Wanted: the slider that pushes a row of 66 mm cans along a lane. Heights are from the shelf.

- **Track (ABS):** ledges at 7.4 mm, 14.4 mm apart; a room 21 mm wide above them up to 10.8 mm; then a 16.5 mm throat up to 12 mm. Cans stand on rollers at 12.5 mm.
- **Spring:** a loose coil, 16.5 mm across (up to a tenth more) and 12.7 mm wide, lies on a bed at 2.2 mm behind the pushing face and pulls forward with 8.8 N. Its strip runs forward along the bed, and its edges tend to rise.
- **Damper:** body 14 × 5 mm with flats 12 mm apart, on the centreline ahead of the coil, its underside at 5.9 mm; its pinion hangs below.
- **Rivet:** its 7 mm washer sits 6 mm from the track's front end and must be reachable from above when the slider rests at that end.

Hands push with up to 60 N. The yearly number is 250,000.

Acetal slides well on the ABS track and can be moulded in one piece with all the pockets.

The plate is 45 mm wide, 2.8 mm thick and hollow to a 33.5 mm radius, so it centres the cans. It starts at 13.2 mm, clear of the rollers, and rises to 68 mm. A push at its top tips the sled hard, so the runners are 47 mm long. They reach 2 mm under each lip, with 0.3 mm of lift.

Behind the plate, a housing 16 mm wide stiffens it and holds the coil in a pocket 13.6 mm wide and 19.5 mm deep, enough for an oversize coil. A 6 mm wide tongue ends 0.6 mm above the bed and holds the strip down by its middle.

The damper presses into the nose, 0.2 mm tight, and the flats take its torque. Ahead of the nose the runners form a fork, which leaves the rivet open from above.

The runners break off for 4.4 mm below the plate. The mould's core rises through these gaps to the plate's wings, so no slide is needed.

CAD program (CadQuery, mm):

```python
"""Paddle. The middle of its face is at x = y = 0, the shelf at z = 0; the drinks stand toward -y."""

from math import radians, tan
import cadquery as cq

DRAFT = 0.6  # degrees, on moulded walls
SLOPE = tan(radians(DRAFT))
PLAY = 0.25  # a side, in running fits
EDGE_R = 0.5  # on the rims that a hand meets
CAN_D = 66  # standard 12 oz can; its base ring is 50 across
CUP_R = CAN_D / 2 + 0.5
DAMPER_D, DAMPER_FLATS, DAMPER_H, DAMPER_Y, DAMPER_FIT = 14, 12, 5, -7.5, 0.2
SHAFT_L = 0.3
PINION_T = 2
PINION_Z = 3.6
DAMPER_Z = PINION_Z + PINION_T + SHAFT_L
TRACK_L = 335
TRACK_H = 12
WALL = 1.2
ROW_X = 20.5
ROW_W = 20
CHANNEL_W = 2 * ROW_X - ROW_W
THROAT_W = 16.5
LEDGE_Z, LIP_T = 7.4, 1.2  # the sled runs on the ledges, under the lips
REST_Y = -141  # the middle of its face at rest, from the middle of the track's length
PLATE_W, PLATE_T, PLATE_Z, PLATE_H, PLATE_R = 45, 2.8, 13.2, 68, 3
SLED_W, NOSE_L, NOSE_R, NOSE_BLEND = THROAT_W - 2 * PLAY, 17, 1, 5
HOOD_H, HOOD_TOP_L, HOOD_REAR_H = 58, 14, 44
HOOD_L, ROOF_T = 23.5, 2  # takes a coil that is a tenth oversize
RUNNER_AHEAD, RUNNER_BEHIND, RUNNER_GAP = REST_Y + TRACK_L / 2, 20.5, 4.4
LIP_PLAY = 0.3
GUIDE_W, GUIDE_T, GUIDE_Z, GUIDE_R = 6, 1, 2.8, 0.4
RUNNER_Z = TRACK_H - LIP_T - LIP_PLAY


def drafted(width, y0, y1, z0, z1, radius=0):
    """A block that is full size at z0 and narrows by the draft toward z1."""
    outline = cq.Sketch().rect(width, y1 - y0)
    if radius:
        outline = outline.vertices().fillet(radius)
    plane = cq.Plane(origin=(0, (y0 + y1) / 2, z0), xDir=(1, 0, 0), normal=(0, 0, z1 - z0))
    return cq.Workplane(plane).placeSketch(outline).extrude(abs(z1 - z0), taper=DRAFT)


def cupped(side, thickness, low, high):
    """A wall through the origin, curved round a can that stands toward side * y."""
    lean = (high - low) * SLOPE
    return (
        cq.Workplane("XZ")
        .polyline([(CUP_R, low), (CUP_R + thickness, low), (CUP_R + thickness - lean, high), (CUP_R + lean, high)])
        .close()
        .revolve(180, (0, 0, 0), (0, -side, 0))
        .translate((0, side * CUP_R, 0))
    )


def blend(side, thickness, radius):
    """The coves on both sides of a cupped wall's foot, at the height of the track's top."""
    span = thickness + 2 * radius - PLAY
    middle = CUP_R + thickness / 2
    profile = (
        cq.Sketch()
        .push([(middle, TRACK_H + (radius - WALL) / 2)])
        .rect(span, radius + WALL)
        .reset()
        .push([(middle - span / 2, TRACK_H + radius), (middle + span / 2, TRACK_H + radius)])
        .circle(radius, mode="s")
        .reset()
    )
    return (
        cq.Workplane("XZ")
        .placeSketch(profile)
        .revolve(180, (0, 0, 0), (0, -side, 0))
        .translate((0, side * CUP_R, 0))
    )


def rounded_rim(wall):
    """The edges of an upright wall's two curved faces, but for those at its foot."""
    return wall.faces("%CONE").edges("not <Z")


def hood():
    """The sled's nose and the spring housing behind the plate, still solid."""
    back = [(RUNNER_BEHIND, RUNNER_Z), (RUNNER_BEHIND, PLATE_Z), (HOOD_L, PLATE_Z), (HOOD_TOP_L, HOOD_REAR_H)]
    return (
        cq.Workplane("YZ")
        .polyline([(-NOSE_L, RUNNER_Z), *back, (WALL, HOOD_H), (WALL, TRACK_H), (-NOSE_L, TRACK_H)])
        .close()
        .extrude(SLED_W, both=True)
        .union(blend(-1, PLATE_T, NOSE_BLEND))
        .intersect(drafted(SLED_W, -NOSE_L, 2 * RUNNER_BEHIND, RUNNER_Z, PLATE_H, radius=NOSE_R))
    )


def make_damper(less=0):
    """Its body: round, with two flats that take the torque. The sled's pocket is the same, less the fit."""
    outline = cq.Sketch().circle((DAMPER_D - less) / 2).rect(DAMPER_FLATS - less, DAMPER_D, mode="i")
    return cq.Workplane("XY").placeSketch(outline).extrude(DAMPER_H)


back = [(HOOD_L - WALL, LEDGE_Z), (HOOD_L - WALL, PLATE_Z), (HOOD_TOP_L - WALL, HOOD_REAR_H - WALL)]
pocket = (
    cq.Workplane("YZ")
    .polyline([(PLATE_T, LEDGE_Z), *back, (PLATE_T + (HOOD_H - LEDGE_Z) * SLOPE, HOOD_H - PLATE_T - ROOF_T)])
    .close()
    .extrude(SLED_W, both=True)
    .intersect(drafted(SLED_W - 2 * WALL, 0, 2 * RUNNER_BEHIND, LEDGE_Z, HOOD_H))
)

outline = (
    cq.Sketch()
    .push([(0, (PLATE_Z + PLATE_H) / 2)])
    .trapezoid(PLATE_W, PLATE_H - PLATE_Z, 90 - DRAFT)
    .reset()
    .vertices(">Y")
    .fillet(PLATE_R)
    .reset()
)
paddle = cupped(-1, PLATE_T, PLATE_Z, PLATE_H).intersect(
    cq.Workplane("XZ").placeSketch(outline).extrude(CUP_R / 2, both=True)
)
paddle = rounded_rim(paddle).fillet(EDGE_R)
paddle = paddle.union(hood())

# Runners under the track's lips, parted below the plate so that the mould needs no slide
paddle = paddle.union(drafted(SLED_W, -RUNNER_GAP, RUNNER_GAP, RUNNER_Z, LEDGE_Z))
for y0, y1 in ((-RUNNER_AHEAD, -RUNNER_GAP / 2), (RUNNER_GAP / 2, RUNNER_BEHIND)):
    paddle = paddle.union(drafted(CHANNEL_W - 2 * PLAY, y0, y1, RUNNER_Z, LEDGE_Z))
paddle = paddle.cut(
    drafted(SLED_W - 2 * WALL, -2 * RUNNER_AHEAD, -NOSE_L, LEDGE_Z, RUNNER_Z, radius=NOSE_R)
).cut(pocket)

# A tongue between coil and pinion holds the strip down by its middle
guide = drafted(GUIDE_W, PLATE_T - GUIDE_T, PLATE_T, LEDGE_Z, GUIDE_Z).faces("<Z").edges().fillet(GUIDE_R)
paddle = paddle.union(guide)
paddle = paddle.cut(make_damper(DAMPER_FIT).translate((0, DAMPER_Y, DAMPER_Z)))

result = paddle
```
